In a servo's gear train, this pinion carries the wheel that the motor drives and passes the motion on. It turns freely on a fixed, hardened 2 m6 pin, greased, at about 2,700 rpm; at stall it carries 0.03 N m.

Heights are from the end face of the gear below it on the same pin, which turns at another speed. The brass wheel to be fixed on it is 14.4 mm across and 1 mm thick, with a 3.5 mm bore, and belongs at 2.6 to 3.6 mm. A bush face at 3.9 mm limits it above. The next wheel's rim lies at 0.55 to 1.95 mm, on an axis 9.0 mm away. That mesh is module 0.3, 20 degrees. The split of teeth is yours, but I need a reduction of at least 4.2. Quantity: 1,500 a year.

At 9.0 mm and module 0.3 the two gears share 60 teeth. Twelve on the pinion give only 4.0:1. Ten leave a wall of 0.27 mm round the bore. Eleven give 4.45:1 and 0.41 mm, so eleven it is, with a profile shift of +0.5 against undercut.

Such thin teeth, running fast on a hard pin, want hardened steel: 42CrMo4, turned, reamed to 2.02, hobbed and then hardened.

The full teeth are 2.5 mm long. Above them the same teeth are turned down to 3.53 mm, a serrated seat that bites 0.015 deep into the wheel's bore all round, and the step between sets the wheel's height. At 3.7 mm overall the pinion has 0.2 mm of end play. Both ends are coned to the root, so they lead into mesh and run on a plain ring rather than on tooth tips.

CAD program (build123d, mm):

```python
"""First pinion; z = 0 is its lower end, which stands 0.1 above the gear below when it is amid its end play."""

import math
from collections import namedtuple
from build123d import *

Gear = namedtuple("Gear", "module teeth shift backlash")
PRESSURE_ANGLE = 20
PINION_1 = Gear(0.3, 11, 0.5, 0)


def tip_d(gear):
    return gear.module * (gear.teeth + 2 + 2 * gear.shift)


def root_d(gear):
    return tip_d(gear) - 4.5 * gear.module


GEAR_GAP = 0.6
PIN_BORE = 2.02
SEAT_PRESS = 0.03  # each wheel is pressed on its pinion's turned-down teeth
NOSE, BORE_EDGE = 0.3, 0.1  # a pinion's ends are coned down to the root: they lead into mesh and run on a plain ring
WHEEL_1_BORE = 3.5
PINION_1_FACE = 2.5
PINION_1_SEAT = 1.2
ABOVE = (Align.CENTER, Align.CENTER, Align.MIN)
BELOW = (Align.CENTER, Align.CENTER, Align.MAX)


def gear_outline(gear):
    """Involute teeth, the first one centred on +x."""
    alpha, pitch_r = math.radians(PRESSURE_ANGLE), gear.module * gear.teeth / 2
    base_r, tip_r = pitch_r * math.cos(alpha), tip_d(gear) / 2
    root_r = root_d(gear) / 2
    thickness = gear.module * (math.pi / 2 + 2 * gear.shift * math.tan(alpha)) - gear.backlash

    def half_angle(r):
        roll = math.acos(min(base_r / r, 1))
        return thickness / (2 * pitch_r) + math.tan(alpha) - alpha - math.tan(roll) + roll

    def polar(r, angle):
        return r * math.cos(angle), r * math.sin(angle)

    fillet_r, step = root_r + 0.35 * gear.module, 2 * math.pi / gear.teeth
    foot_r = max(base_r, fillet_r)
    radii = [foot_r + (tip_r - foot_r) * (k / 4) ** 1.5 for k in range(5)]
    foot, tip = half_angle(foot_r), half_angle(tip_r)
    with BuildSketch(mode=Mode.PRIVATE) as outline:
        with BuildLine() as tooth:
            for side in (-1, 1):
                Spline([polar(r, side * half_angle(r)) for r in radii])
                if fillet_r < base_r:
                    Line(polar(fillet_r, side * foot), polar(base_r, side * foot))
            RadiusArc(polar(tip_r, -tip), polar(tip_r, tip), -tip_r)
            ThreePointArc(polar(fillet_r, foot), polar(root_r, step / 2), polar(fillet_r, step - foot))
        make_face([e.rotate(Axis.Z, math.degrees(k * step)) for k in range(gear.teeth) for e in tooth.edges()])
    return outline.sketch


def rim(part, z, radius=None):
    """The round edges of a part that lie at one height, all or those of one radius."""
    edges = part.edges().filter_by(GeomType.CIRCLE).filter_by_position(Axis.Z, z - 0.001, z + 0.001)
    return edges if radius is None else edges.filter_by(lambda e: abs(e.radius - radius) < 0.001)


def pinion_blank(gear, face):
    """Trims the full teeth to length and cones their nose at z = 0; above the nose it is oversize, and the gear outline sets the tips."""
    with BuildPart(mode=Mode.PRIVATE) as blank:
        with BuildSketch(Plane.XZ):
            Polygon((0, 0), (root_d(gear) / 2 - BORE_EDGE / 2, 0), (tip_d(gear) / 2, NOSE), (tip_d(gear) / 2 + GEAR_GAP, NOSE), (tip_d(gear) / 2 + GEAR_GAP, face), (0, face), align=None)
        revolve(axis=Axis.Z)
    return blank.part


gear = PINION_1
face = PINION_1_FACE
seat = PINION_1_SEAT
wheel_bore = WHEEL_1_BORE

seat_r, length = (wheel_bore + SEAT_PRESS) / 2, face + seat
with BuildPart() as pinion:
    add(pinion_blank(gear, face))
    Cylinder(seat_r, length - NOSE, align=ABOVE)
    with Locations((0, 0, length)):
        Cone(seat_r, root_d(gear) / 2 - BORE_EDGE / 2, NOSE, align=BELOW)
    extrude(gear_outline(gear), amount=length, mode=Mode.INTERSECT)
    Hole(PIN_BORE / 2)
    chamfer(rim(pinion, 0, PIN_BORE / 2) + rim(pinion, length, PIN_BORE / 2), BORE_EDGE)

result = pinion.part
```
